Two pairs of driven rollers feed insulated wire of 1 to 3.3 mm through a bench stripping machine, indoors among PVC dust. Each roller fits a 10 mm shaft seat and stops against a 12 mm shoulder; from that shoulder forward, a 3 × 3 × 16 mm key begins at 3.75 mm, the wire runs at 16 mm, the seat ends at 23.5 mm with an M4 cap screw and a 12 × 1 mm washer, and a guard stands at 50 mm. The lower axis is fixed 18.4 mm below the blades' centre, and the wire should pass within 1 mm of that centre; a pair is pressed together with about 140 N, receives 2.7 N m at most and must pull 80 N without slipping, and the yearly need is 4 × 400 = 1,600 rollers.

The diameter follows from the height of the blades. At 35 mm, the lower roller's surface lies 18.4 − 17.5 = 0.9 mm below their centre, so a 1 mm wire runs 0.4 mm low and a 3.3 mm wire 0.75 mm high.

Pulling 80 N needs a friction of 80 / (2 × 140) = 0.29. The rim is therefore finely knurled, and induction hardened so that the knurl lasts. C45 suits both steps. The roller is turned, its keyway broached, and the bore ground after hardening.

A width of 32 mm puts the wire in the middle. The front has a recess of 13.5 × 8 mm, which sinks washer and screw head below the face. The hub left behind it is 24 mm long, 0.5 mm more than the shaft's seat, so the washer clamps the roller and not the shaft's end.

If one roller took the whole torque, its key would press with 2,700 / 5 = 540 N on 13 × 1.2 mm, or 35 MPa.

The keyway's corners have a radius of 0.12 mm, as DIN 6885 allows 0.16 mm at most for a 3 mm key. With 0.5 mm, the radius at the recess's floor, a key with the smallest chamfer, 0.16 mm, would foul them by about 0.02 mm.

CAD program (FreeCAD, mm):

```python
"""Feed roller. Finely knurled and hardened."""

import FreeCAD as App
import Part
from FreeCAD import Vector

EDGE = 0.5  # chamfer on turned edges and at the mouth of a seat
RELIEF_R = 0.5
KEY_ROOT = 0.12  # in the keyway's corners; DIN 6885 allows 0.16 at most for a 3 mm key
KEY_DEPTH = {3: (1.8, 1.4), 4: (2.5, 1.8), 5: (3, 2.3), 6: (3.5, 2.8)}  # DIN 6885: in the shaft, in the hub
ROLLER_D, ROLLER_W, ROLLER_RECESS, ROLLER_RECESS_DEEP = 35, 32, 13.5, 8
SHAFT_D = 10
ROLLER_KEY = 3


def rims(part, diameter, *heights):
    """The circular edges of that diameter at those heights."""
    return [e for e in part.Edges if isinstance(e.Curve, Part.Circle)
            and abs(2 * e.Curve.Radius - diameter) < 1e-3
            and any(abs(e.Curve.Center.z - z) < 1e-3 for z in heights)]


def keyway(diameter, key, length):
    """Its solid, from the axis toward +x."""
    reach = diameter / 2 + KEY_DEPTH[key][1]
    slot = Part.makeBox(reach, key, length, Vector(0, -key / 2, 0))
    corners = [e for e in slot.Edges if e.BoundBox.ZLength > length / 2 and e.CenterOfMass.x > reach / 2]
    return slot.makeFillet(KEY_ROOT, corners)


def keyed_bore(part, diameter, key, length):
    part = part.cut(Part.makeCylinder(diameter / 2, length))
    return part.cut(keyway(diameter, key, length))


diameter = ROLLER_D

roller = Part.makeCylinder(diameter / 2, ROLLER_W)
roller = roller.makeChamfer(EDGE, rims(roller, diameter, 0, ROLLER_W))
recess_floor = ROLLER_W - ROLLER_RECESS_DEEP
roller = roller.cut(Part.makeCylinder(ROLLER_RECESS / 2, ROLLER_RECESS_DEEP, Vector(0, 0, recess_floor)))
roller = roller.makeChamfer(EDGE, rims(roller, ROLLER_RECESS, ROLLER_W))
roller = roller.makeFillet(RELIEF_R, rims(roller, ROLLER_RECESS, recess_floor))
roller = keyed_bore(roller, SHAFT_D, ROLLER_KEY, ROLLER_W)  # DIN 6885

result = roller
Part.show(result)
```
